Inside the robot's trunk a cross wall has to tie four rails together, part the battery from the electronics and hold one end of the battery hatch. Datum: trunk centre at the height of the roll axes, x forward, y left, z up.

The rails run along x at y = 61 to 73 on both sides, with inner faces at z = ±47. M4 screws come through them at x = 61, y = ±67. The hatch lies against z = −80, with M4 screws from below at x = 61, y = ±45. Along x there is room from 56.6 to 65.6.

Eight cable bundles, up to 9 mm thick, cross between y = −50 and 50. They are tied to stick-on mounts at z = 10. Plugs must pass too.

When the robot lies down, up to 400 N can come up through the hatch. We build 20 a year.

Screws enter this wall from above and below, so its edge must hold M4 threads. An 8 mm plate leaves 2 mm each side of them and fits the 9 mm gap. I mill it from 6061 and tap the edges in a jig, 12 mm deep.

The upper part is 144 mm wide and fills the space between the rails, z = −47 to 47. Below, it narrows to 106 mm, passes between the lower rails and reaches down to the hatch. The corner there is rounded at 6 mm.

Most of the middle is open: two windows 120 mm wide, 44 and 28 mm high, let plugs through. Between them I leave a bar 4 mm high with its top at z = 10 for the cable mounts. The side rims are 12 mm wide, enough for the rail screws' threads.

The lower part stays closed, since it takes the push from the hatch, but a blind pocket thins it to 2.5 mm between the two hatch screws.

The part in CadQuery (millimetres):

```python
"""Bay wall, drawn flat: x points to the trunk's right, y up from the roll axes, and z to the rear.
z = 0 is the front face, at x = 65 in the trunk; the pocket opens there."""

import math
import cadquery as cq

BULKHEAD_T, BULKHEAD_WEB = 8, 2.5
FRAME_Z = 57
HATCH_Z = -80
HATCH_SIDE = 53
RAIL_W, RAIL_H, RAIL_Y = 12, 10, 67
RAIL_SIDE = RAIL_Y + RAIL_W / 2
EDGE_TAP = 12
WINDOW_RIM = 9
TIE_BAR_Z = 10
TIE_BAR_H = 4


def corners(length, width):
    return [(i * length / 2, j * width / 2) for i in (-1, 1) for j in (-1, 1)]


def rounded_block(length, width, y, depth, radius):
    """A block with rounded corners, centred on (0, y) and rising from the front face."""
    return (
        cq.Workplane("XY", origin=(0, y, 0))
        .rect(length, width)
        .extrude(depth)
        .edges("|Z")
        .fillet(radius)
    )


CROSS_Z = FRAME_Z - RAIL_H
CROSS_TAPS = [(y, z, math.copysign(1, z)) for y, z in corners(2 * RAIL_Y, 2 * CROSS_Z)]
HATCH_TAPS = [(y, HATCH_Z, -1) for y in (-45, 45)]


def cable_windows():
    """Openings of a cross wall, with a bar between them for cable ties."""
    windows = cq.Workplane("XY")
    for low, high in ((WINDOW_RIM - CROSS_Z, TIE_BAR_Z - TIE_BAR_H), (TIE_BAR_Z, CROSS_Z - WINDOW_RIM)):
        windows = windows.union(rounded_block(2 * RAIL_Y - 14, high - low, (low + high) / 2, BULKHEAD_T, 6))
    return windows


# Outline: the wall between the rails, and the narrower part down to the hatch
hatch_part = (
    cq.Workplane("XY", origin=(0, HATCH_Z / 2, 0))
    .rect(2 * HATCH_SIDE, -HATCH_Z)
    .extrude(BULKHEAD_T)
    .edges("|Z and <Y")
    .fillet(3)
)
inner_corners = cq.selectors.BoxSelector(
    (-HATCH_SIDE - 1, -CROSS_Z - 1, 1), (HATCH_SIDE + 1, -CROSS_Z + 1, BULKHEAD_T - 1)
)
wall = (
    rounded_block(2 * (RAIL_SIDE - 1), 2 * CROSS_Z, 0, BULKHEAD_T, 1)
    .union(hatch_part)
    .edges(inner_corners)
    .fillet(6)
)

# Cable windows and the front pocket
wall = wall.cut(cable_windows())
wall = wall.cut(rounded_block(76, 26, (HATCH_Z - CROSS_Z) / 2 + 3, BULKHEAD_T - BULKHEAD_WEB, 6))

# Taps in the top and bottom edges
for y, z, way in CROSS_TAPS + HATCH_TAPS:
    tap = cq.Workplane("XZ", origin=(y, z, BULKHEAD_T / 2)).circle(4 / 2).extrude(way * EDGE_TAP)
    wall = wall.cut(tap)

result = wall
```
